- Foot of a robot arm: joins the first joint to a stand plate and houses the cable inlet.
- Datum: centre of the mounting face, z up.
- Stand: four M8 cap screws at (±77, ±77); two Ø5 dowels, 6 mm proud, at radius 92, 135° and 315°. Footprint 180 x 180 at most.
- Joint above: spigot Ø138.88 x 12, its end at z = 94.4. It has 28 radial M3 threads at z = 100.2, first at 6.4°, for countersunk screws, and a hole for a Ø3 x 8 dowel at radius 66.3 on +y.
- A 10 mm rubber band, stretched on Ø146, covers those screws.
- Inlet: M20 x 1.5, flange Ø24, facing +y at z = 21.
- Floor plate: Ø142 x 2.5, four M3 screws on Ø132 at 45°.
- Load: 350 N m, tipping or turning.
- Oil mist and splashes, IP54. 500 a year.

The inside is wider than both its ends: Ø146 in the drum, Ø122 at the floor and Ø126 under the joint. A sand core in a gravity die makes that, and A356 in the T6 temper takes threads and load. The drum is about 158 mm across with a 6 mm wall and 1° of draft.

A 6 mm ring under the socket carries the spigot. In tipping, the worst radial screw takes 2 × 350 / (28 × 0.0695) = 360 N. Each M8 screw on the lifted side takes 350 / (2 × 0.154) = 1,140 N. Their heads sit in pockets in the sloping foot, over 6 mm of metal.

Machining is kept to the faces that mate: mounting face, floor recess, socket, neck and a Ø25 spot face for the inlet. The floor recess is 2.8 mm deep, so the plate stays clear of the stand. The dowel holes have 0.05 mm of play, so the base lifts off its pins.

The part in build123d (millimetres):

```python
"""Base."""

import functools
import math
from build123d import *

SHOULDER_HEIGHT = 184.4  # mounting face to J2
JOINT_SIZES = dict(
    # large (J1, J2), medium (J3), small (J4 to J6)
    name=("Large", "Medium", "Small"),
    barrel=(152, 116, 91),  # outside of the housing
    wall=(5, 4.5, 4),
    port=(150, 114, 89),  # outside of the side port
    port_z=(78, 61, 55),  # front face to the port's axis
    port_x=(84, 64, 53),  # joint axis to the port's shoulder
    blend=(12, 9, 8),  # between barrel and port
    length=(171, 131, 120),  # front face to the top of the cap
    seam_z=(137, 100, 90),  # where the cover's seam crosses the axis
    seam_angle=(18, 20, 22),
    cap_flat=(140, 106, 82),
    cap_ring=((111, 120), (79, 89), (61, 66.5)),  # inside, outside
    cover_r=(66, 48.5, 37),  # circle of the three cover screws
    socket=(139, 103, 79),  # bore that takes the next link's spigot
    throat=(126, 90, 70),
    rim=(121, 85, 64),  # inside of a spigot
    dowel=((3, 8, 66.3), (3, 8, 48.3), (2.5, 6, 37.2)),  # diameter, length, radius
    # screws: count, thread, length, bolt circle
    joint_screws=((28, 3, 10), (20, 3, 10), (12, 3, 10)),  # radial, under the band
    mount_screws=((12, 5, 30, 132), (12, 4, 25, 100), (8, 3, 20, 74)),
    flange_screws=((16, 6, 20, 72), (12, 5, 16, 54), (12, 4, 12, 38)),
    cup_screws=((8, 5, 16, 40), (10, 5, 12, 30), (6, 3, 10, 22)),
    cam_screws=((4, 4, 12, 39), (4, 3, 10, 31.5), (4, 2.5, 8, 23.5)),
    brake_screws=((3, 4, 25, 83), (3, 3, 20, 59), (3, 2.5, 20, 48)),
    flange_t=(10, 8, 5),  # web of the output flange
    flange_floor=(6, 5, 5),  # the same inside its bolt circle
    main_bearing=((142, 22), (108, 17), (80, 14)),  # crossed roller: outside, width
    rollers=((103, 8), (78, 5), (56, 4)),  # their circle and diameter
    bearing_flange=(8, 6, 5),
    carrier_flange=(6, 5, 4),
    ledge_t=(11, 10, 8),
    gear=(32, 25, 17),  # strain wave frame size
    spline=((100, 14), (76, 10), (54, 6.5)),  # toothed rim of the rigid ring: outside, width
    spline_flange=(4, 3, 3),
    cup_z=(13, 9, 8),  # floor of the cup, sunk in the bearing's inner ring
    cup_length=(38, 32, 28),
    cup_boss=((52, 7), (40, 5), (29, 4)),  # diameter, height
    cam_web=(5, 4, 3),
    carrier=(122, 92, 66.5),  # outside of the stator carrier
    carrier_mouth=(112, 85, 60),
    web_t=(12, 9, 13),
    stator=((115, 87, 25, 38), (85, 63, 18, 29), (60, 43, 10, 19)),  # outside, bore, stack, over windings
    stator_rim=(2.8, 2.2, 1.8),
    poles=((24, 28), (18, 20), (18, 20)),  # slots, magnets
    magnet_bore=(72, 51, 33),
    rotor_bearing=((50, 65, 7), (40, 52, 7), (30, 42, 7)),  # 6810, 6808 and 6806
    rotor_seal=((50, 62, 5), (40, 50, 4), (30, 40, 4)),
    spring=((0.8, 0.5), (0.6, 0.45), (0.4, 0.4)),  # wave spring: thickness, squeeze
    preload=(310, 175, 95),  # N that it then gives; the gear thrusts its cam back with 220, 130 and 65 at peak torque
    shaft_bearing=((25, 32, 4), (20, 27, 4), (15, 21, 4)),
    inner_seal=((25, 31, 4), (20, 26, 4), (15, 20, 4)),  # between rotor hub and hollow shaft
    hub_bore=(28, 22.5, 17),
    cable_bore=(21, 16, 12),
    shaft_tip=(23, 18, 13.6),  # seat of the output's encoder ring, which the inner seal's lip passes freely
    shield_t=(8, 7, 7),
    shield_boss=((70, 70, 2), (57, 57, 2), (44, 47, 1.5)),  # inside the windings: diameters at its end and root, height
    brake=((92, 17), (66, 12), (48, 12)),  # outside, length
    brake_seat=((48, 45), (38, 35), (29, 27)),  # diameter, across its two flats
    encoder=((44, 56), (34, 45), (26, 35)),  # seat on the hub, outside of the rotor's ring
    post=((54, 27), (39, 22), (27.5, 22)),  # radius and length of the board's standoffs
    pillar=(50, 30, 30),  # length of the cover's standoffs
    lead=((51, 2.6, 10), (37.5, 2.2, 8), (27.3, 1.5, 6)),  # the motor's three wires: radius, diameter, their notch
    motor_socket=((-5, -42), (-5, -34.5), (-3, -26)),  # x and y of its closed end
    heat_block=((18, 26), (16, 21), (15, 14)),  # length, depth
    board_r=(60, 50, 38.5),
    centre_plug=("XT60", "XT30", "XT30"),  # motor rail, by the hollow shaft
    port_plug=("XT60", "XT60", "XT30"),  # motor rail, by the side port
    motor_plug=("MR60", "MR60", "MR30"),
    # N m at the joint: rated is the motor's through the gear at 70%, peak is the drive board's current limit
    torque=((280, 350), (125, 160), (35, 55)),
    gear_torque=((281, 433), (140, 204), (51, 70)),  # what the gear bears: on average, and as a repeated peak
    speed=(120, 180, 180),  # degrees a second
    motor=((4, 22, 2000), (1.8, 15, 3000), (0.5, 5.5, 4000)),  # rated N m, A and rpm
    peak_amps=(28, 19.5, 9),
    brake_torque=(4, 2, 0.6),  # N m at the rotor
    # grams of the bought units, shared out among their pieces
    gear_grams=((625, 178, 267), (275, 84, 126), (155, 30, 45)),  # rigid ring, cup, cam
    motor_grams=((549, 370, 367), (227, 170, 156), (68, 70, 54)),  # stack, windings, magnet ring
    main_grams=((680, 1010), (290, 385), (140, 172)),  # outer ring, inner ring with its rollers
    bearing_grams=((24, 27), (15, 17), (12, 13)),
    brake_grams=((275, 150, 75, 25), (102, 45, 35, 10), (60, 9, 18, 4)),  # body, coil, armature, disc
)
BAND = 10  # width of a black band
LIP_W = 1
LIP_PRESS = 0.6
NECK_STEP = 2  # depth of the neck under it
JOINT_GAP = 0.3
SPIGOT, THROAT_T = 12, 6  # depth of a socket, and the ring behind it
JOINT_SCREW_Z = 6.2  # two diameters from the ends of both neck and spigot
SET_FIT = 0.12  # play of a large spigot, which is centred as its screws are tightened
PRESS = 0.02  # interference of a dowel; half of it on a ground journal
DOWEL_PLAY = 0.05  # of the hole that slides over a dowel
REAM_STOCK, REAM_ROOM = 0.2, 0.6
SLIDE_EDGE = 0.2
SEAL_LEAD_IN = 2.5
SPRING_TRAVEL = 0.1
SPRING_STACK = 1.5
FRICTION_SHIM = 0.15
PLATE_T = 3
ROTOR_RING_H = 9
RING_SEAT = 4
RING_LIP = 1
RING_GAP = 0.5
HEAD_H = 4
BOARD_T = 1.6
LINER_WALL = 0.4
BASE_D, BASE_BEVEL, BASE_WALL, BASE_DRAFT = 158, 5, 6, 1
FOOT, FOOT_H, FOOT_SLOPE, FOOT_BLEND = 160, 31, 25, 6
LUG, LUG_R, LUG_BLEND = 77, 13, 10  # four M8 screws on a 154 square, inside 180 x 180
LUG_SINK, LUG_FLOOR = 14, 6
BASE_DOWEL = 5
BASE_DOWEL_R = 92
BASE_DOWEL_ANGLES = (135, 315)
FLOOR_D = 142
FLOOR_RECESS = 2.8
FLOOR_OPEN = 122
FLOOR_LEDGE = 8.5
FLOOR_PCD = 132
INLET_Z = 21
INLET_THREAD = 20
INLET_FLANGE = 24
INLET_SEAT = 78.5
THREADS = {2.5: (0.45, 2.9, 4.5), 3: (0.5, 3.4, 5.5), 4: (0.7, 4.5, 7), 5: (0.8, 5.5, 8.5), 6: (1, 6.6, 10), 8: (1.25, 9, 13)}
DOWN = (Align.CENTER, Align.CENTER, Align.MAX)
FLIP = Rot(180, 0, 0)


class JointSize:
    """One column of JOINT_SIZES, and the stations along the axis that follow from it."""

    def __init__(self, column):
        for key, row in JOINT_SIZES.items():
            setattr(self, key, row[column])
        self.inside = self.barrel - 2 * self.wall
        self.neck = self.port - 2 * NECK_STEP
        self.slide_seat = self.neck + 2 * (LIP_W + LIP_PRESS + SLIDE_EDGE)
        self.main_d, self.main_w = self.main_bearing
        self.main_seat = self.main_d + SET_FIT
        self.floor_z = self.cup_z - FRICTION_SHIM
        self.carrier_z = self.main_w + self.spline_flange
        self.ledge_z = self.carrier_z + self.carrier_flange
        self.ledge_d = self.carrier + 1
        self.pitch_d = self.gear * 2.54
        self.web_z = self.cup_z + self.cup_length
        self.spline_z = self.web_z - self.spline[1]
        self.nose_z = self.web_z - 1.8
        self.seal_z = self.web_z + 1
        self.front_bearing_z = self.seal_z + self.rotor_seal[2] + 1
        self.winding_z = self.web_z + self.web_t + 1
        self.stack_z = self.winding_z + (self.stator[3] - self.stator[2]) / 2
        self.magnet_z, self.magnet_end = self.stack_z - 2, self.stack_z + self.stator[2] + 2
        self.shield_z = self.winding_z + self.stator[3] + 1
        self.shield_d = self.stator[0] + 1
        self.plate_z = self.shield_z + self.shield_t
        self.rear_bearing_z = self.plate_z - SPRING_STACK - self.rotor_bearing[2]
        self.spring_h = self.spring[0] + SPRING_TRAVEL
        self.bearing_shim = round(SPRING_STACK - self.spring_h, 2)
        self.brake_z = self.plate_z + PLATE_T
        self.head_z = self.brake_z + self.post[1]
        self.ring_top = self.head_z - RING_GAP
        self.ring_z = self.ring_top - ROTOR_RING_H
        self.hub_end = self.ring_z + RING_SEAT
        self.shaft_bearing_z = self.hub_end - SEAL_LEAD_IN - self.shaft_bearing[2]
        self.inner_seal_z = self.shaft_bearing_z - 0.5 - self.inner_seal[2]
        self.shaft_end = self.ring_top - RING_LIP - LINER_WALL
        self.shaft_nose = self.flange_floor - 0.5  # it centres the output flange
        self.head_r = self.encoder[1] / 2 + 1
        self.riser_r = self.carrier / 2 + 3
        self.board_z = self.head_z + HEAD_H
        self.board_top = self.board_z + BOARD_T
        self.seam = Plane((0, 0, self.seam_z), x_dir=at_angle(1, self.seam_angle, 0, "xz"), z_dir=at_angle(1, 90 + self.seam_angle, 0, "xz"))
        self.side_port = Pos(self.port_x + BAND, 0, self.port_z) * Rot(0, 90, 0)


def at_angle(radius, angle, third=0.0, plane="xy"):
    u, v = radius * math.cos(math.radians(angle)), radius * math.sin(math.radians(angle))
    return Vector(u, v, third) if plane == "xy" else Vector(u, third, v)


LARGE, MEDIUM, SMALL = SIZES = [JointSize(column) for column in range(3)]
BASE_H = SHOULDER_HEIGHT - LARGE.port_z


def bevelled(corners):
    """(diameter, z) or (diameter, z, chamfer) corners as (radius, z) points."""
    points = []
    for k, (d, z, *cut) in enumerate(corners):
        here, cut = Vector(d / 2, z), sum(cut)
        near = [Vector(c[0] / 2, c[1]) for c in (corners[k - 1], corners[(k + 1) % len(corners)])]
        for p in [here + (n - here).normalized() * cut for n in near] if cut else [here]:
            if not points or math.dist(points[-1], (p.X, p.Y)) > 1e-6:
                points.append((p.X, p.Y))
    return points


def section(corners, rounds=()):
    """Half section of a round piece, to be revolved about z. rounds: (corner, radius) for each corner that is rounded."""
    with BuildSketch(Plane.XZ) as half:
        with BuildLine():
            Polyline(*bevelled(corners), close=True)
        make_face()
        for (d, z), radius in rounds:
            fillet(half.vertices().sort_by_distance((d / 2, z))[0], radius)
    return half.sketch


def spaced(count, start=0.0):
    return [start + 360 * k / count for k in range(count)]


def around(radius, angles, z=0.0):
    return [Pos(at_angle(radius, a, z)) for a in angles]


def radial(radius, angles, z):
    """Places on a cylinder, each with its z pointing outward."""
    return [Rot(0, 0, a) * Pos(radius, 0, z) * Rot(0, 90, 0) for a in angles]


def joint_screw_places(j, diameter):
    return radial(diameter / 2, spaced(j.joint_screws[0], 180 / j.joint_screws[0]), -JOINT_SCREW_Z)


def dowel_place(j):
    return Pos(0, j.dowel[2], -SPIGOT)


def sink(thread):
    """Countersink for an ISO 10642 head."""
    return round(2.24 * thread + 0.06, 1)


def drill(places, diameter, depth):
    with Locations(*places):
        Cylinder(diameter / 2, depth, align=DOWN, mode=Mode.SUBTRACT)


def ream_blind(places, diameter, depth):
    """A reamed hole, with its pilot drilled a little deeper."""
    drill(places, diameter, depth)
    drill(places, diameter - REAM_STOCK, depth + REAM_ROOM)


def countersink(places, thread, depth):
    proud = 0.1  # the cutter's cone goes on over the face
    with Locations(*[p * Pos(0, 0, proud) * Rot(0, 0, 35) for p in places]):
        CounterSinkHole(THREADS[thread][1] / 2, sink(thread) / 2 + proud, depth + proud, counter_sink_angle=90)


def neck_corners(j):
    """The neck that carries a band, from its shoulder over its end into the socket."""
    return [(j.neck, -BAND), (j.neck, -JOINT_GAP), (j.socket, -JOINT_GAP, 0.4), (j.socket, -SPIGOT)]


def machine_socket(j, at):
    """Turns the cast stub at a port into neck and socket, with the screw holes and the dowel hole."""
    stock = [(j.port + 30, 20), (j.port + 30, -BAND), *neck_corners(j), (0, -SPIGOT), (0, 20)]
    revolve(at * section(stock), Axis(at), mode=Mode.SUBTRACT)
    drill_socket(j, at)


def drill_socket(j, at):
    countersink([at * p for p in joint_screw_places(j, j.neck)], j.joint_screws[1], 6)
    ream_blind([at * dowel_place(j)], j.dowel[0] - PRESS, j.dowel[1] / 2)


def lug_places(z):
    return [Pos(x * LUG, y * LUG, z) for x, y in ((1, 1), (-1, 1), (-1, -1), (1, -1))]


INLET = Pos(0, INLET_SEAT, INLET_Z) * Rot(-90, 0, 0)


@functools.cache
def base_skin(low=0.0, high=0.0):
    """Drum and foot as they are cast, from low to high over the base's own ends."""
    lean, shoulder = math.tan(math.radians(BASE_DRAFT)), BASE_H - BAND
    drum = lambda z: BASE_D + 2 * lean * ((FOOT_H + shoulder) / 2 - z)
    toe = drum(FOOT_H) + 2 * FOOT_H / math.tan(math.radians(FOOT_SLOPE))
    blend_end = FOOT_H + 0.65 * FOOT_BLEND
    with BuildPart() as skin:
        with BuildSketch(Plane.XY.offset(low)) as foot:
            Rectangle(FOOT + 1, FOOT + 1)
            with Locations(*lug_places(0)):
                Circle(LUG_R)
            fillet([v for v in foot.vertices() if abs(max(abs(v.X), abs(v.Y)) - (FOOT + 1) / 2) < 0.01], LUG_BLEND)
        extrude(amount=blend_end - low, taper=BASE_DRAFT)
        with BuildSketch(Plane.XZ) as side:
            with BuildLine():
                Polyline(*bevelled([(0, low), (toe, low), (toe, 0.01), (drum(FOOT_H), FOOT_H), (drum(blend_end), blend_end), (0, blend_end)]), close=True)
            make_face()
            fillet(side.vertices().sort_by_distance((drum(FOOT_H) / 2, FOOT_H))[0], FOOT_BLEND)
        revolve(mode=Mode.INTERSECT)
        revolve(section([(0, FOOT_H - 1), (drum(FOOT_H) - 0.02, FOOT_H - 1), (drum(shoulder - BASE_BEVEL), shoulder - BASE_BEVEL),
                         (LARGE.port + 1, shoulder), (LARGE.port - 2, BASE_H + high), (0, BASE_H + high)]))
    return skin.part


def base_room_corners(reach=30):
    inside, throat = BASE_D - 2 * BASE_WALL, BASE_H - SPIGOT - THROAT_T
    return [(0, -reach), (FLOOR_OPEN, -reach), (FLOOR_OPEN, FLOOR_LEDGE), (inside, FLOOR_LEDGE, 2), (inside, throat - 3, 2),
            (LARGE.throat, throat), (LARGE.throat, BASE_H + reach), (0, BASE_H + reach)]


def floor_screw_places(z):
    return [p * FLIP for p in around(FLOOR_PCD / 2, spaced(4, 45), z)]


with BuildPart() as base:
    add(base_skin())
    revolve(section(base_room_corners()), mode=Mode.SUBTRACT)
    machine_socket(LARGE, Pos(0, 0, BASE_H))
    drill(lug_places(FOOT_H), THREADS[8][1], FOOT_H)
    drill(lug_places(FOOT_H), LUG_SINK, FOOT_H - LUG_FLOOR)
    drill(around(BASE_DOWEL_R, BASE_DOWEL_ANGLES, FOOT_H), BASE_DOWEL + DOWEL_PLAY, FOOT_H)
    drill([FLIP], FLOOR_D + 0.4, FLOOR_RECESS)
    drill(floor_screw_places(0), 3, FLOOR_LEDGE + 0.1)
    drill([INLET * Pos(0, 0, 3)], INLET_FLANGE + 1, 3)
    drill([INLET], INLET_THREAD, 12)

result = base.part
```
